A small servo's case is open underneath, and this part closes it. Measure from the seam and from the middle of the case, whose rim is 28.2 x 13.7 mm. Four tongues on the rim, 1.5 x 0.5 and 0.6 deep, stand at x = ±9.7, y = ±5.45.

A motor 12 x 10 mm at x = 6.7 ends 4.2 below the seam, its solder tabs, at x = 4.7, y = ±3.2, 5.2 below, and a boss 3 across in the middle of its end 4.8 below; it must stay pressed upward. A potentiometer, 7.6 x 9.6, at x = -7 hangs on two snap hooks, its underside 3.5 above the seam, and needs backing in a crash. Its three solder lugs, at x = -6, y = 0 and ±2.5, reach down to 2.2 above the seam, and their wires run from there to the lead. The lead leaves at x = -14 through a soft grommet 6.1 wide and 2.5 high, which has to be gripped. Four 1.4 mm screws on 24.6 x 10 come from below, with heads 2.5 across and 0.9 high whose undersides sit 5.7 below the seam. The car leaves 9 mm of depth under the seam. Yearly need: 200,000.

The tabs reach 5.2 mm down, so the tray is 6.5 mm deep with a floor and walls of 1.05. It is moulded in ABS with half a degree of draft.

Two pads stop 0.2 mm short of the motor. Each has a pip 0.3 high, which the case screws crush by 0.1, so the motor stays pressed upward even if it is a few hundredths short. Two props rise 3.3 mm past the seam and end 0.2 below the potentiometer: they carry nothing in normal use and back up its hooks in a crash.

The corners are relieved by 0.8 mm, so the screw heads stand only 0.1 proud. The floor steps up over these reliefs to keep its thickness. The notch for the lead is 2.1 mm high and squeezes the grommet by 0.4, or 16%. The tongues fit between the side walls and the screw posts, which locates the cover without extra features.

The model, in CadQuery:

```python
"""Bottom cover. Drawn upside down: z = 0 is the lower seam, and z rises toward the underside."""

import math
import cadquery as cq

CASE_L, CASE_W, CASE_R = 28, 13.5, 0.8  # at the upper seam
BASE = 0.1
LOWER_SEAM = 6.6
UPPER_SEAM = 19.6
WALL = 1.05
DRAFT = 0.5
ROOT_R = 0.3  # inside corners
LIP_GAP = 0.1
SPREAD = (UPPER_SEAM - LOWER_SEAM) * math.tan(math.radians(DRAFT))  # the case is so much fuller at the lower seam
BACKING_GAP = 0.2  # between the bottom cover and the motor or potentiometer
LEAD_IN = 0.3
OUTPUT_X = -7
MIDDLE_X = 0.2
RIB = 1.1
TRAY_R, TRAY_EDGE_R = 1, 0.3
RELIEF_R, RELIEF_DEPTH, RELIEF_DRAFT = 1.4, 0.8, 5
MOTOR_PAD_PITCH, MOTOR_PAD_L, POT_PROP_SPAN = 8, 3, 7.4
PAD_PIP_D, PAD_PIP_TIP_D, PAD_CRUSH = 0.9, 0.3, 0.1
SCREW_PITCH_X, SCREW_PITCH_Y = 24.6, 10
CASE_CLEAR_D = 1.6
POST_R = 1.75
MESH_1 = (0.25, 9, 43, 0.9, 0.05)
MOTOR_X = MIDDLE_X + MESH_1[0] * (MESH_1[1] + MESH_1[2]) / 2
DECK_UNDER = 17.4
MOTOR_D = 12
MOTOR_FLATS = 10
MOTOR_L = 15
POT_Z = 15.6
POT_H = 5.5
CORE_D = 0.9
CORE_COLOURS = ("black", "#c0281e", "white", "#e8a820", "#6b3a2c")
RIBBON_W = len(CORE_COLOURS) * CORE_D
GROMMET_WALL = 0.8
GROMMET_SQUEEZE = 0.4
GROMMET_W, GROMMET_H = RIBBON_W + 2 * GROMMET_WALL, CORE_D + 2 * GROMMET_WALL
NOTCH_W, NOTCH_H = GROMMET_W, GROMMET_H - GROMMET_SQUEEZE


def level(z, x=0):
    return cq.Workplane("XY", origin=(x, 0, z))


def lean(height, draft=DRAFT):
    """How far a drafted wall moves over that height."""
    return height * math.tan(math.radians(draft))


def outline(inset, radius=CASE_R, z=0):
    """The case's outline at the upper seam, moved inward by inset."""
    margin = 2 * (inset + radius)
    return level(z).rect(CASE_L - margin, CASE_W - margin).offset2D(radius)


def corners(radius, z=0):
    """The four corners of the case, each rounded about its screw."""
    reach = 2
    return (
        level(z)
        .rarray(SCREW_PITCH_X + 2 * reach, SCREW_PITCH_Y + 2 * reach, 2, 2)
        .rect(2 * reach, 2 * reach)
        .offset2D(radius)
    )


height = LOWER_SEAM - BASE
floor = height - WALL
pad_end, prop_end = (LOWER_SEAM - end + BACKING_GAP for end in (DECK_UNDER - MOTOR_L, POT_Z - POT_H))

# Tray, with its corners relieved for the screw heads
reliefs = corners(RELIEF_R + lean(RELIEF_DEPTH, RELIEF_DRAFT), height).extrude(-RELIEF_DEPTH, taper=RELIEF_DRAFT)
cover = outline(-SPREAD, TRAY_R).extrude(height, taper=DRAFT).cut(reliefs)
cover = cover.faces(">Z").edges().fillet(TRAY_EDGE_R)

# Room for the motor's end and the wires; the floor steps up over the reliefs
posts = corners(POST_R).extrude(floor, taper=-DRAFT)
room = outline(WALL - SPREAD).extrude(floor, taper=DRAFT).cut(posts)
cover = cover.cut(room.faces(">Z").edges().fillet(ROOT_R))
cover = cover.newObject(cover.faces("<Z").val().innerWires()).edges().chamfer(LEAD_IN)

motor_flats = (
    level(0, MOTOR_X)
    .rect(2 * MOTOR_D, MOTOR_FLATS + 2 * LIP_GAP)
    .extrude(floor - RELIEF_DEPTH, taper=DRAFT)
)
motor_end = (
    level(0, MOTOR_X)
    .circle(MOTOR_D / 2 + LIP_GAP)
    .extrude(floor - RELIEF_DEPTH, taper=DRAFT)
    .intersect(motor_flats)
)
cover = cover.cut(motor_end)

steps = (
    outline(WALL / 2, z=floor - RELIEF_DEPTH)
    .extrude(RELIEF_DEPTH)
    .intersect(corners(RELIEF_R + RIB, floor - RELIEF_DEPTH).extrude(RELIEF_DEPTH))
)
cover = cover.union(steps)

# Pads under the motor's end cap; the case screws crush their pips, which keep the motor pressed against the deck
pads = (
    level(pad_end, MOTOR_X)
    .rarray(MOTOR_PAD_PITCH, 1, 2, 1)
    .rect(RIB, MOTOR_PAD_L)
    .extrude(floor - pad_end)
)
pip = cq.Solid.makeCone(
    PAD_PIP_D / 2, PAD_PIP_TIP_D / 2, BACKING_GAP + PAD_CRUSH, cq.Vector(0, 0, 0), cq.Vector(0, 0, -1)
)
pips = (
    level(pad_end, MOTOR_X)
    .rarray(MOTOR_PAD_PITCH, 1, 2, 1)
    .eachpoint(lambda loc: pip.moved(loc), useLocalCoordinates=True)
)
cover = cover.union(pads).union(pips)

# Two props under the potentiometer back up its hooks in a crash
for start, end, width in ((floor, 0, CASE_W - WALL), (0, prop_end, CASE_W - 2 * (WALL + LIP_GAP))):
    fuller = 2 * lean(start - prop_end)
    span = POT_PROP_SPAN - fuller
    props = (
        level(start, OUTPUT_X)
        .rarray(1, (width + span) / 2, 1, 2)
        .rect(RIB + fuller, (width - span) / 2)
        .extrude(end - start, taper=DRAFT)
    )
    cover = cover.union(props)

# Notch that squeezes the grommet
cover = cover.cut(level(0, -CASE_L / 2).box(3 * WALL, NOTCH_W, NOTCH_H, centered=(True, True, False)))

# Clearance holes of the case screws
screw_holes = (
    level(0)
    .rarray(SCREW_PITCH_X, SCREW_PITCH_Y, 2, 2)
    .circle(CASE_CLEAR_D / 2 + lean(height))
    .extrude(height, taper=DRAFT)
)
result = cover.cut(screw_holes)
```
